To free a wire from a spring clamp, the installer presses a small button with a screwdriver. The button bends a leaf spring, and the spring must return it.

Datum: middle of the button's opening on the plug's front face; x towards the wire.
- Opening 3.7 mm along x, 4.7 mm across, through a 3 mm wall. The chamber behind is 6 mm wide.
- The leaf slopes away at 45° and lies 7.4 mm deep at x 1.2, where it is 3.5 mm wide.
- The leaf's bend has a radius of 2.7 mm about x -4, 6 mm deep, and must not be touched.
- Two fixed ribs, 9.4 mm deep, stand beside the leaf, 1.8 to 2.9 mm from its middle, at x 0.6 to 1.8.
- Stroke 2 mm; design for 30 N. The button may not fall out.
- 240,000 a year.

Glass-filled PBT slides well on the plug's nylon and is stiff enough for so small a nose. At 240,000 a year it has to come from a plain open-and-shut mould.

The stem is 3.5 x 4.5 mm, with 0.1 mm of play per side in the opening, and stands 0.5 mm proud. A groove 1 mm wide across its top keeps the screwdriver from slipping.

Behind the wall the button widens to 5.5 mm. This gives shoulders of 0.4 mm on each side, against which the spring returns it. The same width serves at the other end: the nose is wider than the leaf, so after 2 mm it lands on the two ribs, and a hard push does not overbend the spring.

The side towards the spring's bend is cut away on a slant. That leaves a nose only about 0.5 mm thick at x 1.2, where it meets the leaf. Wear there should be tested over repeated strokes.

The part in OpenSCAD (millimetres):

```openscad
// Pusher.

$fn = 96;

DRAFT = 0.5;
PUSHER_W = 3.5;
PUSHER_L = 4.5;
PLUG_FACE = 3;
CHAMBER_W = 6;
// The leaf clamps a 0.5 mm2 wire with 14 N and a 1.5 mm2 wire with 19 N.
LEAF_T = 0.5;
LEAF_W = 5.5;
LEAF_R = 2.2;
LEAF_ANGLE = 45;
LEAF_AT = [-4, -6];
NOSE_X = 1.2;
eps = 0.01;

// Height at x of the clamp spring's sloping leg, on its upper face.
function leaf_z(x) =
    LEAF_AT[1] + (LEAF_R + LEAF_T) / cos(LEAF_ANGLE) - (x - LEAF_AT[0]) * tan(LEAF_ANGLE);

side = PUSHER_W / 2;
nose = leaf_z(NOSE_X);

// A centred rectangle drawn at z[0] and extruded to z[1], narrowing by the draft.
module pad(size, z) {
    height = abs(z[1] - z[0]);
    inset = 2 * height * tan(DRAFT);
    translate([0, 0, z[0]])
        mirror([0, 0, z[1] < z[0] ? 1 : 0])
            linear_extrude(height = height, scale = [1 - inset / size[0], 1 - inset / size[1]])
                square(size, center = true);
}

difference() {
    union() {
        pad([PUSHER_W, LEAF_W], [-PLUG_FACE, nose]);
        pad([PUSHER_W, PUSHER_L], [-PLUG_FACE, 0.5]);
    }

    translate([-0.5, -PUSHER_L / 2, 0])
        cube([1, PUSHER_L, 0.5 + eps]);

    // clears the spring's bend
    rotate([90, 0, 0])
        linear_extrude(height = CHAMBER_W, center = true)
            polygon([
                [NOSE_X, nose],
                [-0.3, -PLUG_FACE],
                [-side, -1],
                [-side - eps, -1],
                [-side - eps, nose - eps],
                [NOSE_X, nose - eps]
            ]);
}
```
